Twelve of these hold the spray nozzles of a brush washer on its water pipe. Distances are from the pipe's centreline.

- Pipe: stainless, 20 mm square with 1.2 wall and R2 corners. Each side has 12 mm round ports. The joint must be permanent and tight.
- Nozzle: G1/8 male thread, 6 long; its tip stands 13 beyond the face it seats on.
- Spray: a flat 110° fan. The nozzles are 188 apart along the pipe, and the fans must at least meet at the bristles, 112 away.
- Pressure up to 4 bar.
- Water and sun all year.
- 1,800 a year.

The fans meet only if the tip is at least 94 / tan 55° = 66 mm from the bristles. Counting back through nozzle and pipe, the boss may be up to 23 mm long. I make it 14, which puts the tip 75 mm away, where each fan is 214 wide and overlaps the next by 26.

It is turned from 304 bar, which welds to the pipe without a change of metal. At Ø14 it sits on the 16 mm flat of the pipe's side with 1 mm left at each edge for the weld. A spigot of 11.8 drops into the port and locates the boss while it is welded. It is as long as the wall is thick, so it ends flush inside.

The G1/8 thread is 8 deep for the nozzle's 6, with 2.1 mm of wall outside it. An 8.8 bore runs right through, so it can be drilled and tapped from one end.

The part in CadQuery (millimetres):

```python
"""Nozzle boss."""

import cadquery as cq

G18 = (9.73, 0.907)
PIPE_WALL = 1.2
BOSS_D, BOSS_L, BOSS_BORE, BOSS_THREAD, PORT_SPIGOT = 14, 14, 8.8, 8, 11.8


def port_spigot(d):
    """The end that locates the boss in the pipe's wall; its shoulder, on z = 0, lies on the pipe's side, 10 from the centreline."""
    return [(PORT_SPIGOT / 2 - 0.3, -PIPE_WALL), (PORT_SPIGOT / 2, 0.3 - PIPE_WALL), (PORT_SPIGOT / 2, 0), (d / 2, 0)]


profile = [(BOSS_BORE / 2, -PIPE_WALL), *port_spigot(BOSS_D), (BOSS_D / 2, BOSS_L), (G18[0] / 2, BOSS_L), (G18[0] / 2, BOSS_L - BOSS_THREAD), (BOSS_BORE / 2, BOSS_L - BOSS_THREAD)]

result = cq.Workplane("XZ").polyline(profile).close().revolve(360, (0, 0, 0), (0, 1, 0))
```
